Users clamp their vacuum line to this fitting on top of a pump's inlet neck.

Datum: top of the neck, z up.

- Above: KF16 to ISO 2861, with a 30 mm rim and a 17.2 mm recess for the centring ring.
- Below: aluminium neck about 17 mm across, threaded M12 × 1 for 16.5 mm, then an 11 mm bore. A 12 × 1.5 O-ring lies in its top face.
- An 8 mm float ball rises in that bore if oil comes up. The fitting must hold a 6 × 1.5 O-ring for it to seal against.
- A rimmed mesh disc, 12 × 0.8 mm, must lift out from above for washing.
- It must tighten firmly without marking the clamp faces.
- Down to 0.002 mbar inside, 10 to 40 °C outside, air and water vapour.
- 1,000 a year.

Everything here but the key socket is round, and all of it must be vacuum clean, so I turn it from 6061-T6 bar and leave it bare. No plating or paint can then give off gas.

The top follows KF16: a 30 mm rim 3 mm thick with a 15° back, and a recess 2.5 mm deep. Edges are broken by 0.3 mm. There is no room for spanner flats between the rim and the neck, so the tool goes inside. A 7 mm hexagon socket is broached in the throat, above a 7.5 mm bore.

The mesh disc springs into a 12 mm throat, on a ledge above the socket. The M12 × 1 stub is 15 mm long and has a relief under the head, so the flange seats flat on the neck.

A plain nose, 10.5 mm across, carries the float's O-ring in an 8.9 mm groove. The wall there is only 0.8 mm and the lip 0.6 mm, so the groove needs a light cut.

The model, in FreeCAD:

```python
"""Inlet flange."""

from math import cos, pi, radians, sin, tan

import FreeCAD as App
import Part
from FreeCAD import Vector

EDGE_BREAK = 0.3  # on cut edges that a hand meets
NECK_D = 17
RING_SEAT = 1.15
KF_D, KF_RIM, KF_RECESS, KF_DEPTH, KF_TAPER, KF_H = 30, 3, 17.2, 2.5, 15, 6.5  # ISO 2861, KF16
THROAT_D, THROAT_Z = 12, 1.5
KF_STUB = 15
KF_NOSE = -18
KF_BORE = 7.5
KF_KEY = 7
KF_KEY_Z = -6
FLOAT_GROOVE_D = 8.9
FLOAT_LIP = 0.6


def holes(places, d, z, depth):
    """Cylinders that go down from z, to be cut away."""
    return [Part.makeCylinder(d / 2, depth, Vector(x, y, z - depth)) for x, y in places]


def turned(profile):
    """A body of revolution from (radius, z) corners."""
    points = [Vector(r, 0, z) for r, z in profile]
    face = Part.Face(Part.makePolygon(points + points[:1]))
    return face.revolve(Vector(0, 0, 0), Vector(0, 0, 1), 360)


CENTRE = [(0, 0)]
KF_BACK = KF_H - KF_RIM - (KF_D - NECK_D + 0.4) / 2 * tan(radians(KF_TAPER))
KF_OUTSIDE = [(5.25, KF_NOSE), (5.25, -KF_STUB), (6, 0.75 - KF_STUB), (6, -2), (5.25, -2), (5.25, 0), (NECK_D / 2 - 0.2, 0),
              (NECK_D / 2 - 0.2, KF_BACK), (KF_D / 2 - EDGE_BREAK, KF_H - KF_RIM - EDGE_BREAK * tan(radians(KF_TAPER))),
              (KF_D / 2, KF_H - KF_RIM + EDGE_BREAK), (KF_D / 2, KF_H - EDGE_BREAK), (KF_D / 2 - EDGE_BREAK, KF_H)]
KF_INSIDE = [(KF_RECESS / 2 + EDGE_BREAK, KF_H), (KF_RECESS / 2, KF_H - EDGE_BREAK), (KF_RECESS / 2, KF_H - KF_DEPTH),
             (THROAT_D / 2, KF_H - KF_DEPTH), (THROAT_D / 2, THROAT_Z), (5.25, THROAT_Z), (5.25, 0.9), (KF_KEY / 2 + 0.1, -0.1)]
FLOAT_GROOVE = (KF_NOSE + FLOAT_LIP, KF_NOSE + FLOAT_LIP + RING_SEAT)

flange = turned([*KF_OUTSIDE, *KF_INSIDE, (KF_INSIDE[-1][0], KF_NOSE)])
flange = flange.cut(holes(CENTRE, KF_BORE, KF_KEY_Z, KF_KEY_Z - KF_NOSE))
flange = flange.cut(holes(CENTRE, FLOAT_GROOVE_D, FLOAT_GROOVE[1], RING_SEAT))

# socket for a hexagon key
key_r = KF_KEY / 2 / cos(pi / 6)
corners = [Vector(key_r * cos(i * pi / 3), key_r * sin(i * pi / 3), KF_KEY_Z) for i in range(6)]
socket = Part.Face(Part.makePolygon(corners + corners[:1])).extrude(Vector(0, 0, THROAT_Z - KF_KEY_Z))
flange = flange.cut(socket)

result = flange.removeSplitter()
Part.show(result)
```
